We need a cover that closes the rear of a pressed plier handle. Measure from the handle's rear end face, forward along the axis of its M8 adjusting screw.

The handle supplies the back half: 2 mm steel sheet, edges on the plane through the screw's axis, 13.4 mm wide outside up to 16.5 mm from the end face, then necking to 10.8 mm, which it keeps over the last 9.5 mm. The cover starts 50 mm forward. Together the two halves carry the screw's thread in the last 12 mm, under 1,400 N of axial thrust.

A link 3 mm thick comes out through the front of the cover, at up to 46 degrees to the axis. Its round tail, 8.8 mm wide, slides between 23 and 35 mm from the end face. Near the tail a lug 3.6 mm across stands 1.8 mm proud of one side. The cover must stop the tail lifting out when the linkage is slack. Yearly need: 20,000.

The cover continues the handle's section, so it is pressed from the same 2 mm C45 sheet. It is welded on with a 0.2 mm root gap, and the pair is then tapped, hardened and plated. Tapping after welding keeps the two half threads in line.

A slot down the front leaves two lips. It is 4.2 mm wide, so the 3 mm link passes with 0.6 mm a side, while the lug reaches 3.3 mm from the middle and catches under a lip.

The slot is open toward the jaws, where the link leaves. It stays at full width to 20.5 mm from the end face, beyond the last position of the tail's centre, then narrows to a round end of 1 mm radius, which starts no crack. The last 11.5 mm stays closed round the thread. A shallow line is pressed along the front of that closed part.

The part in FreeCAD (millimetres):

```python
"""Tail cover, drawn in its place on the handle.

y runs to the rear along the screw's axis, which lies at x = -9.3, z = 0. The handle's rear end face, from which
the brief measures, is at y = 108.5. x points to the front, where the link comes out.
"""

import math

import FreeCAD as App
import Part
from FreeCAD import Vector

SHEET = 2
JAW_T = 6
SIDE_PLAY = 0.2
FIXED_T = JAW_T + 2 * SIDE_PLAY  # the width inside the handle at its jaw end, ahead of the cover
CHEEK = FIXED_T / 2 + SHEET  # half the width outside, at the same end
SCREW_X, TAIL_END, BARREL_R, TAIL_R, TAIL_SEAM = -9.3, 108.5, 6.7, 5.4, -3.7
BARREL, TAIL = (SCREW_X - BARREL_R, BARREL_R, BARREL_R), (SCREW_X - TAIL_R, TAIL_R, TAIL_R, TAIL_SEAM)
COVER_Y, ROOT_GAP = 58, 0.2
FIXED_ROWS = [(-23, -20.2, CHEEK, 4, 17), (0, -18.5, CHEEK, 4, 17), (17, -16.8, CHEEK, 4, 14), (30, -16, 6, 5.2, 11),
              (48, *BARREL, 6), (COVER_Y, *BARREL, 5.2), (66, *BARREL, -1.1), (92, *BARREL, -1.1), (99, *TAIL), (TAIL_END + 1, *TAIL)]
LIP_EDGE = [(-1.6, 52), (-1.7, 58), (-1.2, 64), (-0.8, 70)]
LIP_GAP, LIP_END, SEAM_START, SLOT_R, SEAM = 4.2, 88, 97, 1, 0.3
LEAD_IN = 0.2  # the countersink of the thread, on the radius
SCREW_D = 8


def sizes_at(rows, y):
    """A channel's sizes at y, on smooth curves through its rows that never overshoot them."""
    rates = [[(q - p) / (b[0] - a[0]) for p, q in zip(a, b)] for a, b in zip(rows, rows[1:])]
    slopes = [rates[0], *([2 * p * q / (p + q) if p * q > 0 else 0 for p, q in zip(a, b)] for a, b in zip(rates, rates[1:])), rates[-1]]
    k = min(max(sum(row[0] <= y for row in rows), 1), len(rows) - 1)
    h = rows[k][0] - rows[k - 1][0]
    t = (y - rows[k - 1][0]) / h
    return [a + (b - a) * t * t * (3 - 2 * t) + h * t * (1 - t) * (p * (1 - t) - q * t)
            for a, b, p, q in zip(rows[k - 1], rows[k], slopes[k - 1], slopes[k])][1:]


def half_ellipse(x, depth, side, start):
    """Half an ellipse about (x, 0) in the XY plane, anticlockwise from the start angle."""
    ellipse = Part.Ellipse(Vector(x, 0, 0), max(depth, side), min(depth, side))
    if side > depth:
        ellipse.AngleXU = math.pi / 2
        start -= math.pi / 2
    return ellipse.toShape(start, start + math.pi)


def oval(rows, y, wall):
    """A channel's section at y, closed at the front, or the room within that wall."""
    back, half, crown, front = sizes_at(rows, y)
    thick = [wall * math.hypot(1, (b - a) / 0.02) for a, b in zip(sizes_at(rows, y - 0.01), sizes_at(rows, y + 0.01))]
    a, b, side = back + crown, front - half, half - thick[1]
    wire = Part.Wire([
        half_ellipse(a, crown - thick[0], side, math.pi / 2),
        Part.LineSegment(Vector(a, -side, 0), Vector(b, -side, 0)).toShape(),
        half_ellipse(b, half - thick[3], side, -math.pi / 2),
        Part.LineSegment(Vector(b, side, 0), Vector(a, side, 0)).toShape(),
    ])
    wire.Placement = App.Placement(Vector(0, y, 0), App.Rotation(Vector(1, 0, 0), 90))
    return wire


def channel(rows, wall=0):
    """The body of a pressed channel along y, or the room within that wall."""
    start, length = rows[0][0], rows[-1][0] - rows[0][0]
    count = round(length / 2.5)
    sections = [oval(rows, start + length * k / count, wall) for k in range(count + 1)]
    return Part.makeLoft(sections, True, False, False, 8)


def lip_gap():
    """The slot between the lips, seen along x. It narrows to a round end, which starts no crack."""
    slot_y = SEAM_START - SLOT_R
    run, drop = slot_y - LIP_END, LIP_GAP / 2 - SLOT_R
    # the narrowing arc leaves the straight side at a tangent
    radius = (run**2 + drop**2) / (2 * drop)
    angle = math.atan2(drop, run)
    mid_y, mid_z = LIP_END + radius * math.sin(angle), LIP_GAP / 2 - radius * (1 - math.cos(angle))

    def point(y, z):
        return Vector(SCREW_X, y, z)

    wire = Part.Wire([
        Part.LineSegment(point(COVER_Y, -LIP_GAP / 2), point(COVER_Y, LIP_GAP / 2)).toShape(),
        Part.LineSegment(point(COVER_Y, LIP_GAP / 2), point(LIP_END, LIP_GAP / 2)).toShape(),
        Part.Arc(point(LIP_END, LIP_GAP / 2), point(mid_y, mid_z), point(slot_y, SLOT_R)).toShape(),
        Part.Arc(point(slot_y, SLOT_R), point(SEAM_START, 0), point(slot_y, -SLOT_R)).toShape(),
        Part.Arc(point(slot_y, -SLOT_R), point(mid_y, -mid_z), point(LIP_END, -LIP_GAP / 2)).toShape(),
        Part.LineSegment(point(LIP_END, -LIP_GAP / 2), point(COVER_Y, -LIP_GAP / 2)).toShape(),
    ])
    return Part.Face(wire).extrude(Vector(12, 0, 0))


def cover_zone():
    """The room of the cover, behind the edge of its lips."""
    zone = Part.makeBox(20, TAIL_END, 20, Vector(SCREW_X + ROOT_GAP / 2, COVER_Y + ROOT_GAP / 2, -10))
    edge_points = [Vector(x, y, -10) for x, y in LIP_EDGE]
    lip_edge = Part.BSplineCurve()
    lip_edge.interpolate(edge_points)
    sides = Part.makePolygon([
        edge_points[-1],
        Vector(LIP_EDGE[-1][0], TAIL_END, -10),
        Vector(SCREW_X, TAIL_END, -10),
        Vector(SCREW_X, LIP_EDGE[0][1], -10),
        edge_points[0],
    ])
    profile = Part.Wire([lip_edge.toShape(), *sides.Edges])
    return Part.Face(profile).extrude(Vector(0, 0, 20)).common(zone)


def screw_hole():
    """The room of the screw in the tail, with its countersink."""
    end, forward = Vector(SCREW_X, TAIL_END, 0), Vector(0, -1, 0)
    sink_r = SCREW_D / 2 + LEAD_IN
    hole = Part.makeCylinder(SCREW_D / 2, TAIL_END - LIP_END, end, forward)
    return hole.fuse(Part.makeCone(sink_r, 0, sink_r, end, forward))


def seam_line():
    """A square vee down the front of the closed part, which opens toward the front. The cover has no joint there."""
    x, y = TAIL_SEAM - SEAM, SEAM_START - 1
    vee = Part.makePolygon([Vector(x, y, 0), Vector(x + 3, y, -3), Vector(x + 3, y, 3), Vector(x, y, 0)])
    return Part.Face(vee).extrude(Vector(0, TAIL_END + 2 - SEAM_START, 0))


cover = channel(FIXED_ROWS).common(cover_zone())
cover = cover.cut(channel(FIXED_ROWS, SHEET))
cover = cover.cut(lip_gap())
cover = cover.cut(screw_hole())
cover = cover.cut(seam_line())

result = cover.removeSplitter()
Part.show(result)
```
